Layer of a sealed membrane keypad that locates 22 snap domes on their circuit. Origin: 3 mm above the middle of the 180 x 102 mm keypad.
- Keys at X ±16, ±37, ±58 and Y 10, -8, -26, -44, except (-16, 10) and (-58, 10).
- Domes: 12 mm discs trimmed to 10 mm square, 0.6 mm high, standing on the circuit.
- Above: a 0.05 mm film over domes and spacer, a 0.05 mm adhesive, then the front film, whose keys are raised 0.35 mm inside. Each key needs 0.1 mm of free play over its dome.
- The film over the domes has a slot, 3 mm wide and 7 mm long in Y, midway between neighbouring keys of each column. Air from above the film must pass through these slots into this layer.
- Air from a pressed key must escape without opening the keypad's edge. The display window, 66 x 12 at (0, 28.5), leads into the terminal.
- Lay-up pins: 3 mm, at (±84, -3).
- Die-cut webs: 3 mm or more.

Thickness comes first. A dome with its film stands 0.65 mm high, and 0.1 mm of play brings the key's inside to 0.75 mm above the circuit. Taking off the 0.35 mm raise and the two thin layers leaves 0.3 mm for this one. Adhesive polyester film comes that thin and cuts cleanly on a steel-rule die.

Each dome sits in a 10.4 mm square opening with R2 corners, 0.2 mm clear of its flats, so it can flatten but not wander.

Channels 3 mm wide join the keys of each column. One more runs across the row at Y -26 and joins all six columns. A last one leads from the key at (16, 10) up into the display window. A pressed key therefore pushes its air into the others and the terminal, and the film's outer border stays unbroken.

The part in build123d (millimetres):

```python
"""Switch spacer."""

from build123d import *

CORNER_R = 2
MIDDLE = (0, -3)
DISPLAY_AT = (0, 28.5)
DISPLAY_WINDOW = (66, 12)
KEYPAD = (180, 102)
KEYPAD_R = 1
JIG_HOLES, JIG_HOLE = [(side * 84, MIDDLE[1]) for side in (-1, 1)], 3  # backer and layers are laid up on two pins
ADHESIVE_T, CIRCUIT_T, SWITCH_SPACER_T, RETAINER_T, OVERLAY_SPACER_T, OVERLAY_T = LAYERS = (0.1, 0.8, 0.3, 0.05, 0.05, 0.254)
KEY_X, KEY_Y, BLOCK_X, BLOCK_Y = 21, 18, 37, -17
NUMBER_KEYS = [(BLOCK_X + i * KEY_X, BLOCK_Y + j * KEY_Y) for j in (1.5, 0.5, -0.5, -1.5) for i in (-1, 0, 1)]
FUNCTION_KEYS = [(-BLOCK_X + i * KEY_X, BLOCK_Y + j * KEY_Y) for j in (-0.5, -1.5) for i in (-1, 0, 1)]
ARROW_KEYS = [(-BLOCK_X + i * KEY_X, BLOCK_Y + j * KEY_Y) for i, j in ((0, 1.5), (-1, 0.5), (0, 0.5), (1, 0.5))]
KEYS = NUMBER_KEYS + FUNCTION_KEYS + ARROW_KEYS
LINKS = [(x, y + KEY_Y / 2) for x, y in KEYS if (x, y + KEY_Y) in KEYS]
DOME_NEST = 10.4
VENT = 3


def layer(thickness, openings=None):
    """One layer of the keypad, with the display's window, the jig's holes and openings of its own."""
    with BuildPart() as film:
        with BuildSketch():
            with Locations(MIDDLE):
                RectangleRounded(*KEYPAD, KEYPAD_R)
            with Locations(DISPLAY_AT):
                RectangleRounded(*DISPLAY_WINDOW, CORNER_R, mode=Mode.SUBTRACT)
            with Locations(JIG_HOLES):
                Circle(JIG_HOLE / 2, mode=Mode.SUBTRACT)
            if openings:
                add(openings, mode=Mode.SUBTRACT)
        extrude(amount=thickness)
    return film.part


with BuildSketch() as openings:
    with Locations(KEYS):
        RectangleRounded(DOME_NEST, DOME_NEST, CORNER_R)
    # Air leaves a pressed key along its column, across one row and past the window into the housing
    with Locations(*LINKS, (KEYS[0][0], KEYS[0][1] + KEY_Y / 2)):
        Rectangle(VENT, KEY_Y)
    with Locations((0, BLOCK_Y - KEY_Y / 2)):
        Rectangle(2 * (BLOCK_X + KEY_X), VENT)

result = layer(SWITCH_SPACER_T, openings.sketch)
```
